- The first reduction wheel in the gearbox of a small walking toy. It takes the drive from the motor and passes it to the second gear.
- It turns on a fixed 2 mm steel pin between two bosses. Heights count from the lower boss; the upper boss is at 7.8 mm.
- Motor pinion: acetal, 8 teeth, module 0.5, 20 degrees, profile shift +0.35, at heights -1.65 to 2.55, 9.42 mm from the pin.
- Second gear: acetal, 30 teeth, shift -0.35, at 5.75 to 7.55, 9.92 mm from the pin. Its own small pinion, 6.1 mm across, fills 2.85 to 5.75 on the same axis.
- Both distances are 0.08 mm under nominal, for the play that tooth forces take up.
- Ratios: 3.75 from the motor, 3 to the second gear.
- 2,160 rpm; about 3 mN m, friction included, when the overload clutch slips. Greased, dry rooms.
- 100,000 a year.

The ratios fix the teeth: 8 × 3.75 = 30 on the wheel and 30/3 = 10 on the pinion. Both belong to one moulding, so no joint has to carry torque between them.

The wheel lies at 0.15 to 2.35 mm, which keeps it 0.5 mm under the second gear's small pinion. Its own pinion runs on to 7.65 mm and covers the full face of the second gear. That leaves 0.15 mm of float at each end.

The pinion has a shift of +0.35, which thickens its tooth roots, and the wheel -0.35 to match its partner. The pinion's root is 4.1 mm across, so 1 mm of wall stays round the 2.1 mm bore. At 3 mN m a pinion tooth carries 3/2.5 = 1.2 N, only about 4 MPa. PA6 is chosen because both partners are acetal, and unlike plastics wear each other less.

The model, in CadQuery:

```python
"""First gear. z = 0 lies 8.95 mm below the lower boss, from which the brief counts its heights."""

import math
import cadquery as cq

MODULE, BACKLASH, SHIFT = 0.5, 0.1, 0.35
WHEEL_TEETH = 30
STEP_TEETH = 10
FIRST_PLANE = (9.1, 11.3)
SECOND_PLANE = (14.7, 16.5)
GEAR_PIN = 2


def polar(centre, radius, degrees):
    return centre[0] + radius * math.cos(math.radians(degrees)), centre[1] + radius * math.sin(math.radians(degrees))


def gear(count, heights, shift=0.0):
    """An involute gear, 20 degrees, with a tooth on +x. Pinions have shortened tips."""
    pitch, pressure = MODULE * count / 2, math.radians(20)
    base, root, tip = pitch * math.cos(pressure), pitch - MODULE * (1.25 - shift), pitch + MODULE * ((0.75 if count < 12 else 0.95) + shift)
    involute = lambda a: math.tan(a) - a
    at_pitch = (math.pi / 2 + 2 * shift * math.tan(pressure) - BACKLASH / 2 / MODULE) / count
    half = lambda r: math.degrees(at_pitch + involute(pressure) - involute(math.acos(min(base / r, 1))))
    at = lambda r, side, tooth: polar((0, 0), r, tooth * 360 / count + side * half(r))
    middle = (base + tip) / 2

    outline = cq.Workplane("XY", origin=(0, 0, heights[0])).moveTo(*at(root, -1, 0))
    for k in range(count):
        if k > 0:
            outline = outline.lineTo(*at(root, -1, k))
        outline = (
            outline.lineTo(*at(base, -1, k))
            .threePointArc(at(middle, -1, k), at(tip, -1, k))
            .lineTo(*at(tip, 1, k))
            .threePointArc(at(middle, 1, k), at(base, 1, k))
            .lineTo(*at(root, 1, k))
        )
    return outline.close().extrude(heights[1] - heights[0])


bore = cq.Workplane("XY").circle((GEAR_PIN + 0.1) / 2).extrude(20)

result = (
    gear(WHEEL_TEETH, FIRST_PLANE, -SHIFT)
    .union(gear(STEP_TEETH, (FIRST_PLANE[1], SECOND_PLANE[1] + 0.1), SHIFT))
    .cut(bore)
)
```
